Please design the inboard end cover of a wheel hub motor. It turns with the wheel, carries one of the two wheel bearings, and keeps water out when the mower is hosed or drives through puddles.

Positions are along the wheel's axis, outward positive. The motor case ends in a flat face at 6 mm, 114 mm across, with a 96 mm bore and six M3 threads on a 107 mm circle. Inside that bore a loose sleeve begins at 12.1 mm; the cover must keep it from sliding inboard. The bearing is 28 mm outside and lies from 8 to 15 mm; its outer ring is pressed in. A shaft seal, 24 mm outside, lies from 0 to 7 mm. A fixed sensor board fills 9 to 10.6 mm, between radii of 21 and 37 mm. The axle's holder ends at −9 mm.

The bearing passes on up to 240 N radially. Volume is 240,000 a year.

The bearing must run true to the case, and the joint must be tight. The cover is die-cast in A380; then spigot, seal groove and both bores are turned in one chucking, so they share one axis.

A spigot of 95.9 mm centres it in the case. Its groove is 2 mm wide with a floor of 93.7 mm, so a 1.5 mm O-ring has 1.15 mm of height and is squeezed by 23%. The spigot ends at 12 mm, 0.1 mm short of the sleeve, and so keeps it in place.

The plate is 3.5 mm thick, from 2.5 to 6 mm, which leaves 3 mm to the sensor board. In the middle a hub reaches from −2 to 15 mm. It holds the seal in a 24 mm bore and the bearing in one of 27.98 mm, a light press fit, with 3 mm of wall round it. The step between the two bores is the bearing's stop. The seal goes in from the inboard end. Its rubber coat is 0.2 mm larger than the bore, and a sharp edge there can shave it and let water past. So the bore has a lead-in 1 mm long at 20° to the axis, 24.7 mm across at −2 mm; it ends 1 mm short of the seal. A tool that reaches through the bore cuts it in the same chucking. Six 3.4 mm holes take the M3 screws.

The model, in FreeCAD:

```python
"""Motor cover."""

import math

import FreeCAD as App
import Part
from FreeCAD import Vector

BOLTS = 6
INNER_BEARING = 8
INNER_END = INNER_BEARING + 7
SEAL_D = 24
FLANGE_Z = 6
MOTOR_FLANGE_R = 57
COVER_BOLT_R = 53.5
MOUTH_R = 48
O_RING_Z = 9
GROOVE_R = 46.85
HUB_SEAT = 27.98


def turned(profile):
    """A solid of revolution about z from (radius, z) points."""
    points = [Vector(r, 0, z) for r, z in profile]
    face = Part.Face(Part.makePolygon(points + points[:1]))
    return face.revolve(Vector(0, 0, 0), Vector(0, 0, 1), 360)


def cover_casting():
    """The motor cover."""
    z0, z1, top, r = FLANGE_Z - 3.5, FLANGE_Z + 6, INNER_END, MOUTH_R - 0.05
    spigot = [
        (r - 0.5, z1),
        (r, z1 - 0.5),
        (r, O_RING_Z + 1),
        (GROOVE_R, O_RING_Z + 1),
        (GROOVE_R, O_RING_Z - 1),
        (r, O_RING_Z - 1),
        (r, FLANGE_Z),
        (MOTOR_FLANGE_R, FLANGE_Z),
    ]
    # from the seal's lead-in, at 20 degrees
    bores = [
        (SEAL_D / 2 + 0.36, -2),
        (SEAL_D / 2, -1),
        (SEAL_D / 2, INNER_BEARING),
        (HUB_SEAT / 2, INNER_BEARING),
        (HUB_SEAT / 2, top - 0.4),
        (14.4, top),
    ]
    return turned([
        *bores,
        (17, top),
        (17.4, FLANGE_Z),
        (r - 4.2, FLANGE_Z),
        (r - 3.9, z1),
        *spigot,
        (MOTOR_FLANGE_R - 0.1, z0),
        (15.7, z0),
        (15.5, -2),
    ])


holes = []
for i in range(BOLTS):
    angle = math.radians(30 + i * 360 / BOLTS)
    x, y = COVER_BOLT_R * math.cos(angle), COVER_BOLT_R * math.sin(angle)
    holes.append(Part.makeCylinder(1.7, 4, Vector(x, y, FLANGE_Z - 4)))

cover = cover_casting().cut(holes)

result = cover
Part.show(result)
```
